- Carries torque along a robot's forearm, from a gearhead shaft at the rear to a pinion shaft at the front.
- The two shaft ends face each other on one line, 580 apart. The tube must not touch either.
- At each end a coupling takes the tube in a 22 mm bore, 28 deep, and a 6 mm spring pin passes through both, 20 from the tube's end. The two pins are parallel.
- Peak torque 50 N m, reversing. Up to 900 rpm.
- Wind-up shows as error at the tool, after a further 5:1 reduction.
- Dry, clean air, 5 to 40 °C.
- Make 900 a year, three to a robot.

Both ends are plain, so this can be bought precision tube, sawn to length and cross-drilled. At 572 long it leaves 4 to each shaft end.

The couplings give the 22 outside. I choose a 3 mm wall, which keeps 72% of a solid bar's stiffness for less than half its mass, about 0.8 kg. Shear at peak is 50,000 × 11 / 16,560 = 33 MPa.

The pin holes are the weak place. Each side of the pin pushes with 50,000 / (2 × 9.5) = 2.6 kN on 3 × 6 mm of wall, or 146 MPa. S355 bears that, and a thinner wall would lose most here.

Between the pins the tube winds up by 50,000 × 532 / (80,000 × 16,560) = 0.020 rad at peak, which is 0.004 rad after the reduction. In steady welding the torque is a small part of that. Zinc plating keeps rust off.

CAD program (FreeCAD, mm):

```python
"""Drive tube."""

import FreeCAD as App
import Part
from FreeCAD import Vector

HOUSING_FRONT = 134
MOTOR_WALL = 14
FOREARM_FRONT = 848
GEARHEAD_REACH = 35
GEARHEAD_X = HOUSING_FRONT - MOTOR_WALL
TUBE_R, TUBE_FROM, PIN_D = 11, GEARHEAD_X + GEARHEAD_REACH + 4, 6
SHAFT_TAIL = -113
TUBE_TO, TUBE_WALL = FOREARM_FRONT + SHAFT_TAIL - 4, 3
COUPLING_PIN = 20


def cross_hole(z, r):
    return Part.makeCylinder(PIN_D / 2, 2 * r + 2, Vector(0, -r - 1, z), Vector(0, 1, 0))


length = TUBE_TO - TUBE_FROM
tube = Part.makeCylinder(TUBE_R, length)
tube = tube.cut(Part.makeCylinder(TUBE_R - TUBE_WALL, length))
tube = tube.cut([cross_hole(COUPLING_PIN, TUBE_R), cross_hole(length - COUPLING_PIN, TUBE_R)])

result = tube
Part.show(result)
```
